A tray of pipette tips stands on four pins above a microplate nest. This part holds the pins and drops into the nest like a plate, so that users can move the stand.
- Nest: 128.3 x 86 mm between its locators. Its flat floor is open in the middle, over 116 x 74 mm with 12 mm corner radii.
- Pins, from the nest's centre: ±60 mm along and ±33 mm across. Each has a 7 mm shoulder and an M4 stud 6 mm long, and rises 64 or 31 mm above its seat.
- Pin points, 5.5 mm across, enter 6.5 mm holes in a head that comes down over the nest's centre. They must not touch.
- On the tall pins, tips end 7 mm above the pins' seats.
- Tips carried over the stand pass 89 mm above the nest's floor.
- A hand presses the tray down with 30 N.
- The stand is wiped with 70% ethanol, and often set in and lifted out.
- Quantity: 450 a year.

The stand must sit in the nest as closely as a microplate does, so the part takes that outline: 127.76 x 85.48 mm. It can shift 0.27 mm lengthwise and 0.26 mm across, together 0.38 mm. The pins' points have 0.5 mm round them in the head's holes, so they still enter freely.

It is a plain plate 6 mm thick. The pins' 6 mm studs then use the whole thickness and end flush with the underside, which stays flat on the nest's floor. With the tall pins the stand is 70 mm high, 19 mm below tips that are carried past.

Each pin's axis lies 4 mm outside the rounded corner of the floor's opening. A press on the tray therefore goes almost straight down into the deck and hardly bends the plate. It needs no ribs, and on the tall pins the tips clear it by 7 mm.

Every stand needs the tall pins. On the short ones the tips would end 33 mm lower, 26 mm below the pins' seats, so they would strike the plate before the tray reaches the shoulders. I therefore ask the pins' designer to replace the 31 mm pins with the 64 mm ones. Where short pins were planned, the head must also stop 33 mm higher to take up tips, or it would drive into the tray. The plate suits this as it is, since both pins have the same stud. The model holds only the plate, with no pins. A window in the plate would not do, as the tips would then reach 20 mm below the nest's floor, where the machine has no room for them.

I mill it from 6061, since 450 a year do not pay for tooling. Hard anodising resists the rubbing on the locators and the ethanol.

The model, in CadQuery:

```python
"""Support plate."""

import cadquery as cq

BOTH = (-1, 1)
PLATE = (127.76, 85.48)  # ANSI/SLAS 1 footprint
SUPPORT_PINS = [(sx * 60, sy * 33) for sx in BOTH for sy in BOTH]
SUPPORT_T = 6

result = (
    cq.Workplane("XY")
    .box(*PLATE, SUPPORT_T, centered=(True, True, False))
    .edges("|Z")
    .fillet(3)
    .cut(cq.Workplane("XY").pushPoints(SUPPORT_PINS).circle(4 / 2).extrude(SUPPORT_T))
)
```
